Eight identical cameras look sideways from a square column, at tilts from 20 degrees down to 12 up. Each needs a mount, and one mount should suit all. Measure back from the lens's tip along the view.

- Camera: a body 29 mm square, from 22 to 64 mm. Four M3 threads in its side, 5 mm deep, lie at 30 and 56 mm, 18 mm apart across the view.
- Column: 80 mm wide; on a level camera its near edge lies at 59 mm. Two M4 threads lie on the view's line at 85 and 111 mm. The column is drilled to each camera's tilt.
- The view's axis runs 20.5 mm off the column's face.
- The camera weighs 100 g and must keep its aim while the robot drives.
- 1,200 are needed a year.

Because the column's own holes set the tilt, the mount can be one flat plate for all eight cameras. A bent bracket would add a fold whose error goes straight into the aim.

Half the camera's body is 14.5 mm, so an axis at 20.5 mm leaves 6 mm for the plate. At that thickness it is stiff for a 100 g camera, though it reaches 36 mm beyond the column's edge. A 10 mm countersunk M3 screw then reaches about 4 mm into the 5 mm threads.

The camera's screws come from the column side, and on a level camera the rear pair lies only 3 mm in front of the column's edge. A standing head 5.7 mm wide would have 0.15 mm to spare there. With the camera tilted 10 degrees about its lens's tip, one head would reach 0.6 mm over the edge, so the four holes are countersunk.

The outline is 96 × 30 mm, about as wide as the camera. It is laser-cut from aluminium, countersunk in a jig and anodised black, to keep stray light from the lenses.

CAD program (CadQuery, mm):

```python
"""Camera plate."""

import cadquery as cq

CLEAR = {3: 3.4, 4: 4.5}  # ISO 273 clearance holes


def grid(dx, dy, x=0, y=0):
    """The corners of a dx by dy rectangle about x, y; two points if one size is 0."""
    return sorted({(x + i * dx / 2, y + j * dy / 2) for i in (-1, 1) for j in (-1, 1)})


CAMERA_PLATE_T = 6
CAMERA_HOLES, CAMERA_SINK, CAMERA_PLATE_HOLES = grid(26, 18, -43), 6.9, grid(26, 0, -98)

result = (
    cq.Workplane("XY")
    .center(-71, 0)
    .rect(96, 30)
    .extrude(CAMERA_PLATE_T)
    .edges("|Z")
    .fillet(4)
    .faces(">Z")
    .workplane(origin=(0, 0, 0))
    .pushPoints(CAMERA_PLATE_HOLES)
    .hole(CLEAR[4])
    .faces("<Z")
    .workplane(origin=(0, 0, 0))
    .pushPoints(CAMERA_HOLES)
    .cskHole(CLEAR[3], CAMERA_SINK, 90)
)
```
